- Closes a grease access hole in the side wall of a linear module's frame, against dust and fingers.
- The hole is 10 mm in diameter, plain, through an aluminium wall 8 mm thick.
- Behind the wall a carriage passes 1 mm from its inner face, so nothing may reach through.
- Outside, up to 2 mm may stand proud.
- Pulled out and pushed back by hand about every 500 running hours; no tool, no thread.
- Indoors, 5 to 50 °C, with traces of grease.
- Two in each module, 3,000 a year.

Because the plug may not reach through the wall, it can't snap in behind it. It has to grip inside a plain hole, which calls for something soft: moulded TPE.

The shank is 10.1 mm in diameter and 6 mm long, so it ends 2 mm short of the wall's inner face. Two ring barbs stand 0.4 mm out of it and are pressed flat by the hole. Their leading sides are slim for pushing in; the backs slope at 45 degrees, so that the plug lets go when it is pulled.

A core from below leaves the shank about 1 mm thick, so it can give, and 1.5 mm under the top of the head. The core pin leaves the mould first, and the barbs can then fold inwards as the plug comes out. The head, 13 mm wide and 1 mm high, stops the plug and covers the hole's edge.

CAD program (CadQuery, mm):

```python
"""Access plug."""

from math import radians, tan
import cadquery as cq

CHAMFER = 0.5
ACCESS_D = 10
SOFT_WALL, BARB, BARB_LEAD = 1.5, 0.4, 30  # wall above the core; the barbs' height and the angle of their leading sides
PLUG_D, PLUG_H = 13, 1
PLUG_SHANK_D, PLUG_L = ACCESS_D + 0.1, 6


def barbed(d, z):
    """Profile of a ring barb on a shank, from below, with its crest at z; its back lets go at 45 degrees."""
    return [
        (d / 2, z - BARB / tan(radians(BARB_LEAD))),
        (d / 2 + BARB, z),
        (d / 2, z + BARB),
    ]


bore_r = ACCESS_D / 2 - PLUG_H
bore_h = PLUG_L + PLUG_H - SOFT_WALL

plug = (
    cq.Workplane("XZ")
    .polyline(
        [
            (bore_r, -PLUG_L),
            (PLUG_SHANK_D / 2 - CHAMFER, -PLUG_L),
            (PLUG_SHANK_D / 2, -PLUG_L + CHAMFER),
            *barbed(PLUG_SHANK_D, -2 * PLUG_L / 3),
            *barbed(PLUG_SHANK_D, -PLUG_L / 3),
            (PLUG_SHANK_D / 2, 0),
            (PLUG_D / 2, 0),
            (PLUG_D / 2, PLUG_H),
            (0, PLUG_H),
            (0, PLUG_H - SOFT_WALL),
            (bore_r - bore_h * tan(radians(2)), PLUG_H - SOFT_WALL),
        ]
    )
    .close()
    .revolve(360, (0, 0, 0), (0, 1, 0))
)

result = plug
```
